A palm-sized toy quadcopter needs 200,000 upper shells a year, to hold its motors and roof its electronics. From the centre at ground level (front +y, mm), four 7 x 20 motors at (±41.5, ±41.5) have tops at z 29.2, need cooling air and pull up with 0.2 N each, under 4.2 hubs from z 31; the lower shell meets it at z 19 with 1.6 screw holes 24.5 and 49.3 out along each diagonal, and 3 mm lamps lie there at 34, motor and lamp leads running inwards. The lower shell also has lips that stand 1 mm up inside the arms' walls from 29 to 48 out, a rear mouth 23.9 wide inside at y −23.5, and a rib up to z 19 at (12.9, −18.2), against which the two supply leads are gripped. The board's top at z 18.8 has 1.6 screw holes at ±(13.5, 6.7), 1.35 pin holes at (16.5, 6.7) and (−13.5, 6.7), and a knob sweeping 4 x 1.5 at right, z 21; two 1.6 leads leave rearward, and guards seat at z 23.3 with 1.2 pegs 5.9 from each motor axis, ±126° from outward, and a screw 6.6 outward.

The motors decide the shape. Thrust pulls them upwards, so each can goes in from below and stops against a ring at z 29.2, inside a collar 9 mm across. Four crush ribs, 6.8 mm across their tips, take up the can's tolerance. Four slots bare the can to the air; they widen upwards at 3° so that the mould halves can shut in them without slides.

I mould it in ABS, stiff at a 1 mm wall and good for thread-forming screws. The shell screws enter 3 mm bosses with 1.1 mm pilots. Two board posts end in 1.2 mm pins, so the board is located before its screws go in. The guard's pegs get 1.4 mm sockets, since their spacing scatters.

Ribs seat the lamps, and combs hold the leads clear of the bosses while the shells close. A notch about 5 mm wide in the rim lets the knob slide; a like notch stands at the rear, over the supply leads' way out.

The model, in CadQuery:

```python
"""Upper shell."""

import math
import cadquery as cq

ROTOR_XY = 41.5
ARM = ROTOR_XY * math.sqrt(2)  # centre to motor axis
ARM_ANGLES = (45, 135, 225, 315)  # front right, front left, rear left, rear right
SEAM = 19
WALL, LOWER_WALL = 1.0, 1.15
RIB = 0.95
DRAFT, SHUT_OFF = 1.0, 3.0  # of walls, and of openings where the mould's halves shut on each other
POD_R, POD_CROWN, POD_KEEL = 7.9, 4.3, 3.3
ARM_ROWS = [
    (8, 22.1, 10.7, 4.6, 0.26),
    (11.5, 18.2, 10.4, 4.6, 0.26),
    (14.8, 14.8, 10.0, 4.6, 0.25),
    (17, 12.9, 9.7, 4.6, 0.24),
    (20, 11.0, 9.1, 4.5, 0.22),
    (24, 9.4, 8.2, 4.4, 0.2),
    (29, 7.9, 7.1, 4.2, 0.21),
    (34, 6.8, 6.2, 4.0, 0.25),
    (39, 6.05, 5.4, 3.8, 0.31),
    (44, 5.7, 4.8, 3.6, 0.4),
    (48, 5.75, 4.5, 3.4, 0.5),
    (51, 6.05, 4.35, POD_KEEL, 0.62),
    (53, 6.5, POD_CROWN, POD_KEEL, 0.75),
    (55, 7.25, POD_CROWN, POD_KEEL, 0.9),
    (57, 7.78, POD_CROWN, POD_KEEL, 0.98),
    (ARM, POD_R, POD_CROWN, POD_KEEL, 1.0),
]
KEEL_FULLNESS = 0.55
POD_TOP = SEAM + POD_CROWN
DOME_R, DOME_TOP, GROOVE_Z = 15, 35, 27
RING_IN, RING_OUT, RING_TOP = 16.4, 18, 29.1
MOTOR_D = 7
MOTOR_TOP = 29.2
CAN_GRIP = 0.2
COLLAR_R = 4.5
COLLAR_SHOULDER, COLLAR_RING, COLLAR_TOP, COLLAR_BLEND = 29.9, 30.1, 31.2, 0.9
CLAW_IN, CLAW_OUT, COLLAR_EYE = 2.7, 3.7, 1.7
SLOT_W, SLOT_Z = 1.7, 23.7  # at its foot; it opens to 2.3, since the mould's halves shut in it
SLEEVE_Z, CRUSH_SIDE = 20, 0.6  # lower end of the motor's sleeve, and the side of its triangular crush ribs
PILOT_D = 1.1
BOSS_D = 3.0
SHELL_SCREWS, PILOT_DEPTHS = (24.5, 49.3), (7, 3.5)  # along each arm; the bosses are cored to the wall
MARK_D, MARK_Z = 2.6, POD_TOP - 0.1  # round mark over the outer boss
CROSS_RIB, CROSS_RIB_Z = 43.5, SEAM + 1.6
LAMP_AT = 34
LAMP_D = 3.0
LAMP_FLANGE_T = 1.0
LAMP_SEAT_W = 5.2
LAMP_PLAY = 0.12
COMBS, COMB_SLOT = [(SHELL_SCREWS[0], -3.6, 2.2), (SHELL_SCREWS[1], -2.9, 1.6)], 0.9
FLOOR = 9
NOTCH_W, NOTCH_TOP = 5.1, 22
RIM_TAB_AT, RIM_TAB_ANGLE, RIM_TAB_HIGH = (11.15, -23.45), -29, 1  # tabs of the upper shell inside the mouth's walls
BOARD_Z = 18
BOARD_T = 0.8
BOARD_SCREWS = [(13.5, 6.7), (-13.5, -6.7)]
BOARD_PINS = [(16.5, 6.7), (-13.5, 6.7)]
BOARD_POST_D = 2.2
BOARD_PIN_D = 1.2
BOARD_TOP = BOARD_Z + BOARD_T
PIN_TIP = BOARD_Z - 0.3
GATE_POST, GATE_POST_W, GATE_POST_L = (-16.9, 0), 1.5, 2  # left of the board, as low as its pins, and clear of the lower shell
RELIEF_AT, RELIEF_ANGLE, RELIEF_W, RELIEF_GAP = (12.9, -18.2), 35, 3.1, 1.25
CLIP_HALF = 126
PEG_R = 5.9
POST_D = 2.1
PEG_D = 1.2
PEG_L = 1.8
PEG_PLAY = 0.2  # in each socket: more than the pegs' distance scatters (0.13)
GUARD_SCREW_R = 6.6
GUARD_PILOT = 0.95
EYE_D = 3.9
LEAN, SHUT = math.tan(math.radians(DRAFT)), math.tan(math.radians(SHUT_OFF))


def four(arm):
    """A separate copy at each arm's angle."""
    return cq.Workplane().newObject([arm.rotate((0, 0, 0), (0, 0, 1), angle).val() for angle in ARM_ANGLES])


def placed(body, *places, angle=0):
    """A copy of a body at each (x, y), turned about z by the angle."""
    body = body.rotate((0, 0, 0), (0, 0, 1), angle)
    return cq.Workplane().newObject([body.translate((x, y, 0)).val() for x, y in places])


def arch(half, high, full):
    """Control points of half an arm section, from the seam to the crown."""
    ellipse, flat = [(1, 0), (0.985, 0.41), (0.78, 0.78), (0.41, 1), (0, 1)], [(1, 0), (0.985, 0.7), (0.97, 1), (0.8, 1), (0, 1)]
    return [(half * (a + (c - a) * full), SEAM + high * (b + (d - b) * full)) for (a, b), (c, d) in zip(ellipse, flat)]


def arm_rows(side, wall):
    """Sections of the upper (side 1) or lower (side -1) shell, a wall inside its skin."""
    rows = []
    for k, (along, half, crown, keel, full) in enumerate(ARM_ROWS):
        before, after = ARM_ROWS[max(k - 1, 0)], ARM_ROWS[min(k + 1, len(ARM_ROWS) - 1)]
        flare = (after[1] - before[1]) / (after[0] - before[0])
        high, full = (crown - wall, full) if side > 0 else (keel - LOWER_WALL * wall / WALL, KEEL_FULLNESS)
        rows.append((along, half - wall * math.hypot(1, flare), side * high, full))
    return rows


def arm_body(side, wall=0.0):
    """One arm with its round end, mitred to meet its neighbours at the waists."""
    sections = []
    for along, *shape in arm_rows(side, wall):
        points = arch(*shape)
        outline = (
            cq.Workplane("YZ", origin=(along, 0, 0))
            .bezier(points)
            .bezier([(-y, z) for y, z in reversed(points)])
            .close()
            .val()
        )
        # both halves of the arch become one curve
        sections.append(cq.Face.makeFromWires(outline).clean().outerWire())
    end = (
        cq.Workplane("YZ", origin=(ARM, 0, 0))
        .bezier(points)
        .lineTo(0, SEAM)
        .close()
        .revolve(180, (0, 0, 0), (0, -1, 0))
    )
    wedge = cq.Workplane("XY").polyline([(0, 0), (2 * ARM, -2 * ARM), (2 * ARM, 2 * ARM)]).close().extrude(DOME_TOP)
    return cq.Workplane(obj=cq.Solid.makeLoft(sections).clean()).union(end).intersect(wedge)


def turned(*outline):
    """A body turned about z from (radius, z) corners; a pair of points is an arc through the first to the second."""
    profile = cq.Workplane("XZ").moveTo(*outline[0])
    for step in outline[1:]:
        if isinstance(step[0], tuple):
            profile = profile.threePointArc(*step)
        else:
            profile = profile.lineTo(*step)
    return profile.close().revolve(360, (0, 0, 0), (0, 1, 0))


def cap(radius, base, apex):
    """The arc of a spherical cap for turned(), from its rim to the axis."""
    rise = apex - base
    ball = (radius**2 + rise**2) / (2 * rise)
    half = math.atan2(abs(rise), radius)
    return ((abs(ball) * math.sin(half), apex - ball * (1 - math.cos(half))), (0, apex))


def drafted(length, width, z0, z1, lean=LEAN):
    """A block that is length x width at z0 and tapers toward z1."""
    less = 2 * lean * abs(z1 - z0)
    return (
        cq.Workplane("XY", origin=(0, 0, z0))
        .rect(length, width)
        .workplane(offset=z1 - z0)
        .rect(length - less, width - less)
        .loft(ruled=True)
    )


def rib(length, width, tip, root, lean=LEAN):
    """A rib that is length x width at its tip and thickens toward its root."""
    more = 2 * lean * abs(root - tip)
    return drafted(length + more, width + more, root, tip, lean)


def boss(d, tip, root):
    return turned((0, tip), (d / 2, tip), (d / 2 + LEAN * abs(root - tip), root), (0, root))


def pilot(d, mouth, depth, taper=0.7 * LEAN):
    """A blind hole with a lead-in, upward from its mouth if depth is positive."""
    lead = math.copysign(0.2, depth)
    return turned((0, mouth), (d / 2 + 0.2, mouth), (d / 2, mouth + lead), (d / 2 - taper * abs(depth), mouth + depth), (0, mouth + depth))


def dome_arc(wall):
    """Foot, middle and apex of the dome's sphere, a wall inside its skin."""
    rise = DOME_TOP - GROOVE_Z
    radius = (DOME_R**2 + rise**2) / (2 * rise)
    centre, radius = DOME_TOP - radius, radius - wall
    foot = math.acos((GROOVE_Z - wall - centre) / radius)
    return [(radius * math.sin(a), centre + radius * math.cos(a)) for a in (foot, foot / 2, 0)]


def peg_places():
    return [(PEG_R * math.cos(math.radians(a)), PEG_R * math.sin(math.radians(a))) for a in (CLIP_HALF, -CLIP_HALF)]


def upper_skin():
    """The upper shell as a solid body, with all that is formed from outside."""
    slot = cq.Workplane()  # it bares the can, and above the ring it parts the claws
    for start, inner in ((SLOT_Z, MOTOR_D / 2 - 0.05), (COLLAR_RING, CLAW_IN - 0.5)):
        sections = []
        for z in (start, COLLAR_TOP + 1):
            more = SHUT * (z - SLOT_Z)
            corners = [(r, way * (r * SLOT_W / 2 / COLLAR_R + more), z) for r, way in ((inner - more, -1), (6, -1), (6, 1), (inner - more, 1))]
            sections.append(cq.Wire.makePolygon([cq.Vector(*corner) for corner in corners], close=True))
        slot = slot.union(cq.Workplane(obj=cq.Solid.makeLoft(sections, True)))

    collar = turned(
        (0, POD_TOP - 0.6), (COLLAR_R + COLLAR_BLEND + 0.3, POD_TOP - 0.6), (COLLAR_R + COLLAR_BLEND, POD_TOP - 0.05),
        ((COLLAR_R + 0.3 * COLLAR_BLEND, POD_TOP + 0.25 * COLLAR_BLEND), (COLLAR_R, POD_TOP + COLLAR_BLEND)), (COLLAR_R - 0.11, COLLAR_SHOULDER - 0.3),
        (COLLAR_R - 0.35, COLLAR_SHOULDER), (CLAW_OUT + 0.1, COLLAR_SHOULDER + 0.1), (CLAW_OUT, COLLAR_TOP - 0.25), (CLAW_OUT - 0.25, COLLAR_TOP), (CLAW_IN + 0.05, COLLAR_TOP), (CLAW_IN, COLLAR_RING),
        (COLLAR_EYE, COLLAR_RING), (COLLAR_EYE, MOTOR_TOP), (0, MOTOR_TOP),
    ).cut(four(slot))
    # the blend gives way to the guard's eye and posts
    collar = collar.cut(placed(boss(EYE_D - 0.3, POD_TOP, POD_TOP + 0.5), (GUARD_SCREW_R, 0)))
    collar = collar.cut(placed(boss(POST_D + 0.2, POD_TOP, POD_TOP + 0.5), *peg_places()))

    nose = (ARM + GUARD_SCREW_R, 0)
    sockets = [(ARM + x, y) for x, y in peg_places()]
    mark = (SHELL_SCREWS[1], 0)
    arm = (
        arm_body(1)
        .cut(cq.Workplane("XY").circle(RING_OUT - 0.6).extrude(DOME_TOP))
        .union(placed(collar, (ARM, 0)))
        # the pod's nose, which seats the guard's eye
        .union(placed(boss(EYE_D, POD_TOP, SEAM), nose))
        .cut(placed(pilot(GUARD_PILOT, POD_TOP, -POD_CROWN), nose))
        # sockets for the guard's pegs
        .union(placed(boss(POST_D, POD_TOP, POD_TOP - 0.8), *sockets))
        .cut(placed(pilot(PEG_D + PEG_PLAY, POD_TOP, -PEG_L - 0.3), *sockets))
        .cut(placed(boss(MARK_D, MARK_Z, POD_TOP + 1), mark))
        .union(placed(turned((0, MARK_Z), (MARK_D / 2 - 0.3, MARK_Z), cap(MARK_D / 2 - 0.3, MARK_Z, MARK_Z + 0.45)), mark))
    )

    foot, middle, apex = dome_arc(0)
    return turned(
        (0, SEAM), (RING_OUT + 0.6, SEAM), (RING_OUT, RING_TOP - 0.5), ((RING_OUT - 0.16, RING_TOP - 0.14), (RING_OUT - 0.5, RING_TOP)), (RING_IN + 0.4, RING_TOP),
        (RING_IN + 0.15, RING_TOP - 0.25), (RING_IN, GROOVE_Z), foot, (middle, apex),
    ).union(four(arm))


def upper_room():
    """The hollow of the upper shell, with its sleeves, bosses and ribs left standing."""
    bore, ceiling = MOTOR_D / 2, GROOVE_Z - WALL
    sections = []  # a sharp rib with a lead-in: its tip gives, so the collar is barely strained
    for z, tip in ((SLEEVE_Z + 0.5, bore + 0.25), (SLEEVE_Z + 2, bore - CAN_GRIP / 2), (MOTOR_TOP + 0.3, bore - CAN_GRIP / 2)):
        back = tip + CRUSH_SIDE * math.cos(math.radians(30))
        corners = [(tip, 0, z), (back, -CRUSH_SIDE / 2, z), (back, CRUSH_SIDE / 2, z)]
        sections.append(cq.Wire.makePolygon([cq.Vector(*corner) for corner in corners], close=True))
    crush = cq.Workplane(obj=cq.Solid.makeLoft(sections, True))

    stands = cq.Workplane().union(placed(boss(2 * (COLLAR_R + 0.2), SLEEVE_Z, POD_TOP), (ARM, 0)))
    # takes the guard's screw
    stands = stands.union(placed(rib(POD_R - COLLAR_R + 0.8, BOSS_D, SEAM, POD_TOP), (ARM + (COLLAR_R + POD_R) / 2 - 0.2, 0)))
    for x, y in peg_places():
        stands = stands.union(placed(rib(4, 2.6, SLEEVE_Z + 0.4, POD_TOP), (ARM + x, y), angle=math.degrees(math.atan2(y, x))))
    for along, depth in zip(SHELL_SCREWS, PILOT_DEPTHS):
        stands = stands.union(placed(boss(BOSS_D, SEAM, RING_TOP), (along, 0)))
        stands = stands.cut(placed(pilot(PILOT_D, SEAM, depth), (along, 0)))
    stands = stands.union(placed(rib(RIB, 2 * POD_R, CROSS_RIB_Z, RING_TOP), (CROSS_RIB, 0)))
    stands = stands.union(lamp_seat(1))

    # seat of the 7 mm motor can
    seat = turned((0, SLEEVE_Z - 0.5), (bore + 0.45, SLEEVE_Z - 0.5), (bore + 0.45, SLEEVE_Z), (bore + 0.2, SLEEVE_Z + 0.4), (bore + 0.09, SLOT_Z), (bore, MOTOR_TOP), (0, MOTOR_TOP))
    arm = (
        arm_body(1, WALL)
        .cut(cq.Workplane("XY").circle(RING_IN + WALL - 0.1).extrude(DOME_TOP))
        .cut(stands)
        .union(placed(seat, (ARM, 0)))
    )
    for angle in (0, 90, 180, 270):  # one on each finger of the collar
        arm = arm.cut(placed(crush, (ARM, 0), angle=angle))

    foot, middle, apex = dome_arc(WALL)
    return (
        turned((0, SEAM), (RING_IN + WALL + 0.15, SEAM), (RING_IN + WALL, ceiling), foot, (middle, apex))
        .union(four(arm))
        .cut(lead_holders())
    )


def lead_holders():
    """The combs that keep each arm's leads off the screw bosses while the shells close, and the cord grip's fork."""
    holders = cq.Workplane()
    for along, across, depth in COMBS:
        reach = COMB_SLOT / 2 + 2 * RIB - across
        holders = holders.union(placed(rib(RIB, reach - BOSS_D / 3, SEAM, RING_TOP), (along, -(reach + BOSS_D / 3) / 2)))
        holders = holders.cut(placed(fork_slot(COMB_SLOT, depth), (along, across)))
    return (
        holders.rotate((0, 0, 0), (0, 0, 1), ARM_ANGLES[0])
        .mirror("YZ", union=True)
        .mirror("XZ", union=True)
        .union(placed(rib(RIB, RELIEF_W + 2 * RIB, SEAM, RING_TOP), RELIEF_AT, angle=RELIEF_ANGLE))
        .cut(placed(fork_slot(RELIEF_W, RELIEF_GAP), RELIEF_AT, angle=RELIEF_ANGLE))
    )


def fork_slot(width, depth):
    """A slot along x through a rib of the upper shell, with a lead-in."""
    half = width / 2
    return (
        cq.Workplane("YZ")
        .polyline([(half + 0.3, SEAM), (half, SEAM + 0.4), (half, SEAM + depth), (-half, SEAM + depth), (-half, SEAM + 0.4), (-half - 0.3, SEAM)])
        .close()
        .extrude(RIB, both=True)
    )


def lamp_seat(side):
    """Two ribs of one shell that hold a lamp by its flange."""
    holder = rib(RIB, LAMP_SEAT_W, SEAM, SEAM + side * 6.5)
    lamp = cq.Workplane("YZ", origin=(LAMP_AT + LAMP_FLANGE_T / 2, 0, SEAM)).circle(LAMP_D / 2 + LAMP_PLAY).extrude(3)
    return (
        cq.Workplane()
        .union(placed(holder, (LAMP_AT - RIB / 2 - LAMP_PLAY, 0)))
        .union(placed(holder, (LAMP_AT + LAMP_FLANGE_T + RIB / 2 + LAMP_PLAY, 0)))
        .cut(lamp)
        .cut(cq.Workplane("XY", origin=(LAMP_AT - 1, 0, SEAM)).box(3, LAMP_D + 0.5, 0.5 + 2 * LAMP_PLAY))
    )


def upper_notches():
    """Openings in the rim: over the lower shell's mouth, and for the switch knob."""
    mouth = drafted(NOTCH_W, 5, SEAM, NOTCH_TOP).translate((0, -RING_OUT - 3, 0))
    knob = drafted(5, NOTCH_W, SEAM, NOTCH_TOP + 0.2).translate((RING_OUT + 3, 0, 0))
    return mouth.union(knob)


def board_bosses():
    """Two screw bosses and two posts that the board lies against; the posts end in pins that locate it."""
    foot, middle, apex = dome_arc(WALL / 2)
    pin = BOARD_PIN_D / 2
    (screw_x, web_y), (pin_x, _) = BOARD_SCREWS[0], BOARD_PINS[0]
    return (
        cq.Workplane()
        .union(placed(boss(BOSS_D, BOARD_TOP, RING_TOP), *BOARD_SCREWS))
        .union(placed(boss(BOARD_POST_D, BOARD_TOP, RING_TOP), *BOARD_PINS))
        .union(placed(turned((0, PIN_TIP), (pin - 0.25, PIN_TIP), (pin, BOARD_Z + 0.1), (pin, BOARD_TOP), (0, BOARD_TOP)), *BOARD_PINS))
        # web between a boss and its neighbour
        .union(placed(rib(RIB + 0.3, 1.6, SEAM + 0.3, RING_TOP), ((screw_x + pin_x) / 2, web_y)))
        .cut(placed(pilot(PILOT_D, BOARD_TOP, PILOT_DEPTHS[0]), *BOARD_SCREWS))
        .union(placed(rib(GATE_POST_L, GATE_POST_W, PIN_TIP, RING_TOP), GATE_POST))
        # their roots end in the wall
        .intersect(turned((0, FLOOR), (RING_OUT + 3, FLOOR), (RING_OUT + 3, foot[1]), foot, (middle, apex)))
    )


def rim_tabs():
    """Two tabs under the rim that enter the lower shell's mouth and centre the shells there."""
    tab = drafted(RIB + 0.1, RIB - 0.05, SEAM, SEAM - RIM_TAB_HIGH)
    return placed(tab, RIM_TAB_AT, angle=RIM_TAB_ANGLE).mirror("YZ", union=True)


result = (
    upper_skin()
    .cut(upper_room())
    .cut(upper_notches())
    .union(board_bosses())
    .union(rim_tabs())
)
```
